I need a solder pin for the coils of a small mains motor. The end of a 0.112 mm enamelled wire is wrapped on it, a stranded lead is added, and both are soldered. It must stay upright through this, and through the pouring of resin that then buries it.

Zero is the top of the nylon block it stands in, which is 4.2 mm square. The hole goes 3.5 mm down and is 1.55 mm wide. The resin's surface is 19 mm above zero and must cover the pin by at least 3 mm. Neighbouring pins are 7 mm away. Current is 0.08 A, or 0.13 A with the motor stalled.

Five go into each motor: 500,000 a year. Four take the coils' ends; the fifth has no coil wire and joins two stranded leads.

Current decides nothing here: 0.13 A through a 1.6 mm pin is 0.06 A/mm2. Handling, pressing and soldering set the size.

I choose brass C260, which upsets well cold, with a coat of tin so that solder takes at once. At this number the pin is headed from wire, with one small collar raised in a single blow.

The shank is 1.6 mm thick in a 1.55 mm hole and knurled there, so it bites into the nylon and does not turn while the wire is wrapped. It goes 3.2 mm deep and leaves 0.3 mm at the bottom. The collar, 2.6 mm wide and 0.7 mm thick, stops it on the block at the right depth.

The knurl is straight, with 12 crests, and measures 1.7 mm over them, so they bite 0.075 mm into the wall of the hole. A plain shank would press on the wall by only 0.025 mm and could turn. The lower end has a chamfer of 0.2 mm, which brings the tip down to 1.2 mm and slopes the ends of the crests too. A square end would be 0.05 mm wider than the hole, and would shave the nylon or start askew.

The pin stands 4 mm up, which leaves 3.3 mm above the collar for the wire and the lead, or for the fifth pin's two leads. The resin covers it by 15 mm.

The model, in FreeCAD:

```python
"""Terminal."""

import FreeCAD as App
import Part
from FreeCAD import Vector

TERMINAL_D = 1.6
TERMINAL_IN = 3.5
TERMINAL_OUT = 4
KNURL_D = 1.7  # over the crests
KNURL_CRESTS = 12
TIP_D = 1.2

r = TERMINAL_D / 2
tip = -TERMINAL_IN + 0.3

# Crests of the straight knurl: square bars on edge, sunk in the shank
x = KNURL_D / 2 - 0.1
square = Part.makePolygon([
    Vector(x + 0.1, 0, tip),
    Vector(x, 0.1, tip),
    Vector(x - 0.1, 0, tip),
    Vector(x, -0.1, tip),
    Vector(x + 0.1, 0, tip),
])
bar = Part.Face(square).extrude(Vector(0, 0, -tip))
knurl = [
    bar.rotated(Vector(0, 0, 0), Vector(0, 0, 1), 15 + i * 360 / KNURL_CRESTS)
    for i in range(KNURL_CRESTS)
]

# A 45-degree cone round the whole pin, which chamfers shank and crests alike
lead_in = Part.makeCone(TIP_D / 2, TIP_D / 2 + 8, 8, Vector(0, 0, tip))

shank = Part.makeCylinder(r, TERMINAL_OUT - tip, Vector(0, 0, tip))
collar = Part.makeCylinder(r + 0.5, 0.7)

result = shank.multiFuse([collar] + knurl).common(lead_in).removeSplitter()
Part.show(result)
```
